This housing holds a robot arm's shoulder drive and carries the upper arm; 100 a year. Peak torque is 200 N m, in steam.

Datum: the seam face at z = 0, on the drive's axis; angles round it run from the arm's side. The gear set is 110 mm across and seats at z = 39 with twelve M4 on a 102 circle, first at 15°. The stator, 85 across, spans 46 to 69. The motor's end plate has an 83 mm pilot and bears at 77.5, with four M3 on 93 at ±30° and ±150°. The brake is 82 across. A 101.9 mm carrier sits at 114.5 to 121.5. The 120 mm cover seats on a gasket at 135, with four M3 at radius 55, at 45° and every 90°, each in a 4 mm steel sleeve that stands 1 mm deep in the housing.

The arm bolts on sideways at z = 84, its face 70 from the axis: 116 across, 92 x 4 spigot, twelve M5 on 103, first at 15°, and a 4 mm pin on it at 30°, both from the seam's side, anticlockwise as one looks at the face. Three cores with 11 x 5 mm plugs pass into it.

A barrel with a side stub and cored rooms suits sand casting: at 100 a year a pattern is enough, and milling from solid would waste most of a 6 kg block. I choose A356.

The barrel is 120 mm outside, which leaves 5 mm round the 110 mm gear bore. The bores step down from the seam, 110, 85.05 and 83. Behind them the cored brake room opens to 111 mm, a 4.5 mm wall, then closes to a 102 mm land for the carrier.

The stub's face has a 92 mm bore, 4.5 deep, so the arm's flange bears before its spigot bottoms. At 200 N m the most loaded M5 takes 4 × 200 / (12 × 0.103) = 650 N. Those holes stop 9.5 deep, short of the cover's seat behind them. A 14 x 37 mm window lets the cores and their plugs into the stub.

The part in FreeCAD (millimetres):

```python
"""Shoulder housing."""

import math
import FreeCAD as App
import Part
from FreeCAD import Vector

EDGE = 0.4  # lead-in on every turned edge
BOND = 0.05  # play of a bonded seat
DOWEL_D = 4
PITCH = {2: 0.4, 2.5: 0.45, 3: 0.5, 4: 0.7, 5: 0.8, 6: 1, 8: 1.25}
ADAPTER_T = 5
END_PLATE_T = 7
END_SCREWS_AT = (30, 150, 210, 330)

# strain wave gear, size 25
gear_l = 34
ring_d = 110  # crossed roller bearing, outside
ring_pcd = 102
spline_w = 10
ring_m = 4
ring_n = 12
ring_screw = 35
motor_d = 85
stack = 23
coil = 5.5  # height of the end windings
rear_d = 102  # the housing's bore behind the motor
end_pcd = 93
post_l = 30

seat = gear_l + ADAPTER_T
stack_z = seat + 1.5 + coil
back = stack_z + stack + coil + 3
carrier_z = back + END_PLATE_T + post_l

# large cap
cap_m = 3
cap_screw_r = 55
cap_screws_at = (45, 135, 225, 315)
sleeve_d = cap_m + 1
SLEEVE_IN = 1
SLEEVE_PLAY = 0.3

WALL = 4.5  # castings
WINDOW_W, WINDOW_FROM, WINDOW_TO = 14, -8, 29  # cable way from stub to barrel
CONE_PILOT = 92
CONE_PILOT_L = 4
CONE_PCD = 103
CONE_N = 12
CONE_M = 5
CONE_THREAD = 8.2
CONE_DRILL = 9.5

d = 120
mid = 84  # seam to the stub's axis
top = 135  # seam to the cap
stub_d = 116
stub = 70  # axis to the stub's face
dowel_at = 30

X, Z = Vector(1, 0, 0), Vector(0, 0, 1)
stub_frame = App.Placement(Vector(0, 0, mid), App.Rotation(Vector(0, 1, 0), 90))


def polar(r, angle, z=0):
    return Vector(r * math.cos(math.radians(angle)), r * math.sin(math.radians(angle)), z)


def spread(n, start=0):
    return [start + 360 * k / n for k in range(n)]


def on_circle(pcd, angles, z, under=False):
    """Places on a bolt circle; their z points out of the metal."""
    return [App.Placement(polar(pcd / 2, a, z), App.Rotation(X, 180 if under else 0)) for a in angles]


def turn(outline):
    """The solid of revolution round Z, from (diameter, z) points."""
    points = [Vector(w / 2, 0, z) for w, z in outline]
    face = Part.Face(Part.makePolygon(points + points[:1]))
    return face.revolve(Vector(0, 0, 0), Z, 360)


def drill(outline, places):
    tool = turn(outline)
    return [tool.transformed(p.toMatrix()) for p in places]


def tapped(places, m, thread, depth=0, sink=(0, 0)):
    """Blind tapped holes, drawn at the major diameter for the length of the thread; sink is the counterbore: diameter, depth."""
    core = m - PITCH[m]
    depth = depth or thread + 2 * PITCH[m]
    outline = [(0, 0.5), (sink[0] or m, 0.5)]
    if sink[0]:
        outline += [(sink[0], -sink[1]), (m, -sink[1])]
    outline += [(m, -thread), (core, -thread), (core, -depth), (0, -depth - 0.3 * core)]
    return drill(outline, places)


def reamed(places, w, depth):
    return drill([(0, 0.5), (w, 0.5), (w, -depth), (0, -depth - 0.3 * w)], places)


# barrel and stub
casting = Part.makeCylinder(d / 2, top)
casting = casting.fuse(Part.makeCylinder(stub_d / 2, stub, Vector(0, 0, mid), X)).removeSplitter()

# the stub ends level with the cap's seat, where the cap stands
above = Part.makeCylinder((d + 1) / 2, 20, Vector(0, 0, top)).rotated(Vector(0, 0, 0), Z, 180)
casting = casting.cut(above)

# the stub's cored room, outside the barrel's wall
floor = round(0.37 * d) + 4
stub_room = Part.makeCylinder((CONE_PILOT - 5) / 2, stub - floor, Vector(floor, 0, mid), X)
stub_room = stub_room.cut(Part.makeCylinder(d / 2, top + 20).rotated(Vector(0, 0, 0), Z, 180))
casting = casting.cut(stub_room)

# Machined bores from the seam inward: gear, stator, pilot of the end plate.
# Then the cored room round the brake; the land behind it takes the encoder carrier and the cap's screws.
bore = motor_d + BOND
land = min(top - 12, carrier_z + 1)
barrel_room = turn([
    (0, 0), (ring_d + 2 * EDGE, 0), (ring_d, EDGE), (ring_d, seat),
    (bore + 2 * EDGE, seat), (bore, seat + EDGE), (bore, stack_z + stack),
    (motor_d - 2, stack_z + stack), (motor_d - 2, back),
    (rear_d, back), (rear_d, back + 5), (d - 2 * WALL, back + 10),
    (d - 2 * WALL, land - 5), (rear_d, land), (rear_d, top + 1), (0, top + 1),
])
casting = casting.cut(barrel_room)

# the bore in the stub's face
depth = CONE_PILOT_L + 0.5
stub_seat = turn([(0, stub - depth), (CONE_PILOT, stub - depth), (CONE_PILOT, stub - EDGE),
                  (CONE_PILOT + 2 * EDGE, stub), (0, stub)])
casting = casting.cut(stub_seat.transformed(stub_frame.toMatrix()))

# cable way
window_floor = rear_d / 2 - 1.5
r = WINDOW_W / 2
low, high = mid + WINDOW_FROM, mid + WINDOW_TO
p1 = Vector(window_floor, r, low + r)
p2 = Vector(window_floor, r, high - r)
p3 = Vector(window_floor, -r, high - r)
p4 = Vector(window_floor, -r, low + r)
slot = Part.Wire([
    Part.LineSegment(p1, p2).toShape(),
    Part.Arc(p2, Vector(window_floor, 0, high), p3).toShape(),
    Part.LineSegment(p3, p4).toShape(),
    Part.Arc(p4, Vector(window_floor, 0, low), p1).toShape(),
])
casting = casting.cut(Part.Face(slot).extrude(Vector(d / 2 + 1 - window_floor, 0, 0)))

# holes
stub_places = [stub_frame * p for p in on_circle(CONE_PCD, spread(CONE_N, 180 / CONE_N), stub)]
dowel_places = [stub_frame * p for p in on_circle(CONE_PCD, [dowel_at], stub)]
holes = tapped(stub_places, CONE_M, CONE_THREAD, CONE_DRILL)
holes += tapped(on_circle(ring_pcd, spread(ring_n, 180 / ring_n), seat, under=True), ring_m, spline_w + ring_screw + 3 - seat)
holes += tapped(on_circle(2 * cap_screw_r, cap_screws_at, top), cap_m, 7.5, sink=(sleeve_d + SLEEVE_PLAY, SLEEVE_IN))
holes += tapped(on_circle(end_pcd, END_SCREWS_AT, back), 3, 6.5)
holes += reamed(dowel_places, DOWEL_D, 5)
casting = casting.cut(holes)

result = casting
Part.show(result)
```
